A toothed pulley must stay on the end of a servo motor's shaft, and this small piece holds it there.

Take the pulley's end shoulder as datum. The shaft is 32 in diameter and ends 0.5 mm short of the shoulder, with an M12 thread 28 deep in its centre. The shoulder lies in a recess 46 wide and 3.5 deep. A fixed floor faces it 16.5 mm away, and the motor with its pulley is lifted straight out past that housing, so a protruding screw head is unwelcome.

A key takes the torque. This piece sees only the screw's clamping force, about 30 kN, and vibration. It runs dry, at up to 4,600 rpm. 72 a year.

The piece must press on the pulley and not on the shaft. The shaft ends 0.5 mm short, so a flat disc does that without a step.

At 44 across, it drops into the 46 recess with 1 mm all round and overlaps the 32 bore by 6 mm. Inside its edge chamfer, and less the pulley's keyway, that is about 610 mm², so 30 kN presses with some 49 MPa.

The M12 screw is countersunk. Its cone needs about 6.7 mm of depth, so the disc is 8 thick, and the head ends flush. The disc then stands 4.5 mm out of the recess and leaves 8.5 mm to the floor. A 25 mm screw still has 16.5 mm in the shaft.

C45 bar suits a plain turned part that must not dish under the cone. Round and turned in one piece, it needs no balancing. Black oxide is enough in a dry room.

CAD program (FreeCAD, mm):

```python
"""Pulley washer."""

import FreeCAD as App
import Part
from FreeCAD import Vector

CLEAR = {4: 4.5, 5: 5.5, 6: 6.6, 8: 9, 10: 11, 12: 13.5, 16: 17.5}
WASHER_D = 44
WASHER_T = 8

washer = Part.makeCylinder(WASHER_D / 2, WASHER_T)
rims = [e for e in washer.Edges if isinstance(e.Curve, Part.Circle)]
washer = washer.makeChamfer(0.5, rims)

hole_r = CLEAR[12] / 2
sink_r = 2.24 * 12 / 2
sink_depth = sink_r - hole_r  # 90 degree countersink

bore = Part.makeCylinder(hole_r, WASHER_T + 2, Vector(0, 0, -1))
sink = Part.makeCone(hole_r, sink_r, sink_depth, Vector(0, 0, WASHER_T - sink_depth))

result = washer.cut(bore).cut(sink).removeSplitter()
Part.show(result)
```
